In a gimbal motor whose rotor runs outside the stator, fourteen magnets need a ring that holds them and closes their magnetic circuit.

Heights count from the rotor cap's shoulder, on which the ring stands:

- The cap has a rim of 63 mm and a spigot of 61.03 mm, 2.2 mm high, then 56.8 mm up to 3.4 mm.
- The magnets are 8 mm wide, 8 mm high and 2 mm thick, with alternating poles of about 1 T. They stand at heights 2.4 to 10.4, and their curved backs have a radius of 28.45 mm.
- The fixed base begins at 13.8 mm. The ring must not touch it, but should leave no opening over 1.5 mm, as the winding lies behind.
- The ring passes on 0.25 N m and turns at up to 480 rpm.
- Mass counts, and the ring must not rust in outdoor air.
- 3,000 rings a year.

The ring has to carry flux, so aluminium is out and mild steel does the job. It is turned from tube, which wastes less than bar, and e-coated against rust, bore included.

Half of each magnet's flux runs round the wall on either side: 4 mm × 1 T / 3 mm = 1.3 T. The wall behind the magnets is therefore 3 mm, from a 57 mm bore to an outside flush with the cap's rim. At 1 mm it would saturate.

Beyond the magnets no such flux flows, and the wall drops to 1 mm at a 61 mm bore. At the cap's end this bore is the press seat. At the open end the thinning saves about 6 g.

The ring is 12.8 mm high and stops 1 mm short of the base. Chamfers of 0.3 mm lead the spigot and the magnets in.

CAD program (CadQuery, mm):

```python
"""Rotor ring. Heights count from the rotor cap's outer face, 4 mm below the shoulder on which the ring stands."""

import cadquery as cq

MOTOR_D = 63
CAP_TOP = 4  # rim of the rotor cap
RING_TOP = 16.8
EDGE = 0.15  # broken edges at the seams
LEAD_IN = 0.3  # chamfer of every seat and spigot
STATOR_D = 52
STACK_Z = 6.4
AIR_GAP = 0.5
MAGNET_H = 8
MAGNET_T = 2
MAGNET_TOP = STACK_Z + MAGNET_H
RING_BORE = STATOR_D + 2 * (AIR_GAP + MAGNET_T)
RING_SEAT = 61  # the ring is thinner beyond the magnets, at both ends
RING_SECTION = [
    (RING_SEAT + 2 * LEAD_IN, CAP_TOP), (MOTOR_D - 2 * EDGE, CAP_TOP), (MOTOR_D, CAP_TOP + EDGE), (MOTOR_D, RING_TOP - EDGE),
    (MOTOR_D - 2 * EDGE, RING_TOP), (RING_SEAT + 2 * EDGE, RING_TOP), (RING_SEAT, RING_TOP - EDGE), (RING_SEAT, MAGNET_TOP + LEAD_IN),
    (RING_BORE + 2 * LEAD_IN, MAGNET_TOP + LEAD_IN), (RING_BORE, MAGNET_TOP), (RING_BORE, STACK_Z), (RING_SEAT, STACK_Z), (RING_SEAT, CAP_TOP + LEAD_IN)]


ring = (
    cq.Workplane("XZ")
    .polyline([(d / 2, z) for d, z in RING_SECTION])
    .close()
    .revolve(360, (0, 0, 0), (0, 1, 0))
)

result = ring
```
